This cap holds the fixed bearings of a ball screw in their bracket. Two axes of each machine need it, so 80 a year.

Datum is the bracket's end face, square to the screw's axis. Two angular contact bearings, 20 × 47 × 14 mm, fill the 47 mm bore and end flush with that face. Only the outer rings may be clamped; the inner rings turn, and their faces reach to 31 mm diameter. The screw, 25 mm thick, passes through the cap. The bracket has four M5 threads, 10 mm deep, on a 60 mm circle. Around the axis 42 mm are free.

The cap's outer face also carries a polyurethane buffer ring, 38 mm outside, 27 mm inside and 12 mm thick, for the end of the stroke. The ball nut's flange strikes it there. Four M6 screw heads stand 6 mm proud of that flange, on a 51 mm circle and in line with the bracket's M5 threads.

The worst thrust pulls the bearings out of the bracket. On the vertical axis the motor's peak of 7.1 N m on a 4 mm lead gives 0.9 × 2π × 7.1 / 0.004 = 10 kN.

The cap must press on the bearings and not on the bracket. A boss of 46.6 mm therefore stands 0.5 mm proud of the flange. It meets the outer ring first, and the gap under the flange shows that the screws really clamp. Being smaller than the 47 mm bore, the boss can't catch on the bracket's edge.

Inside 38 mm the boss is cut back by 1 mm, which keeps it off the turning inner ring. The 27 mm hole leaves 1 mm round the screw and matches the buffer's bore.

At 10 kN the four M5 screws carry 10,000 / (4 × 14.2) = 176 MPa. The boss has about 570 mm² on the outer ring, so the pressure there is 17.5 MPa.

On a plain outer face the screw heads would spoil the buffer. Those on the cap would stand 5 mm high and those on the nut stand 6 mm, and they overlap, so the 12 mm buffer would give only 1 mm before steel meets steel. The cap's four holes are therefore counterbored from the outer face, 9.5 mm wide and 4 mm deep, for M5 × 12 screws. The buffer can then give 5 mm, 3.5 mm of flange stays under each head, and the screws reach 8 mm into their threads.

The flange is 72 mm across, enough to keep 1.25 mm of metal outside the counterbores and still 6 mm inside the free radius. Every form but the four holes is round, so it is turned from C45 bar, drilled, counterbored and blackened.

The part in FreeCAD (millimetres):

```python
"""Bearing cap. Origin: the middle of its outer face, which carries the buffer.
The boss points to +z and ends at z = 8, level with the bracket's end face."""

import math
import FreeCAD as App
import Part
from FreeCAD import Vector


def polar(r, angle):
    return r * math.cos(math.radians(angle)), r * math.sin(math.radians(angle))


def circle(d, n, start=0):
    return [polar(d / 2, start + 360 * k / n) for k in range(n)]


JOURNAL_D = 20
SUPPORT_BEARING = (JOURNAL_D, 47, 14)
CAP_D = 72
CAP_T = 8
CAP_GAP = 0.5
CAP_SCREWS = circle(60, 4, 45)
CAP_SEAT = 4  # the M5 x 12 screws' heads are sunk this deep, to leave the buffer room to give
SCREW_WAY = 27
BUFFER_D = 38
METRIC = {3: (0.5, 3.4, 5.5, 2.5), 4: (0.7, 4.5, 7, 3), 5: (0.8, 5.5, 8.5, 4), 6: (1, 6.6, 10, 5), 8: (1.25, 9, 13, 6),
          10: (1.5, 11, 16, 8), 12: (1.75, 13.5, 18, 10), 16: (2, 17.5, 24, 14)}


def rod(d, a, b, at=(0, 0)):
    return Part.makeCylinder(d / 2, b - a, Vector(at[0], at[1], a))


def clearance(m, a, b, at=(0, 0)):
    return rod(METRIC[m][1], a, b, at)


part = rod(CAP_D, 0, CAP_T - CAP_GAP)
part = part.makeChamfer(0.5, [e for e in part.Edges if isinstance(e.Curve, Part.Circle)])
part = part.fuse(rod(SUPPORT_BEARING[1] - 0.4, 0, CAP_T)).removeSplitter()
part = part.cut(rod(SCREW_WAY, 0, CAP_T))
part = part.cut(rod(BUFFER_D, CAP_T - 1, CAP_T))
for at in CAP_SCREWS:
    part = part.cut(clearance(5, 0, CAP_T, at))
    part = part.cut(rod(METRIC[5][2] + 1, 0, CAP_SEAT, at))

result = part
Part.show(result)
```
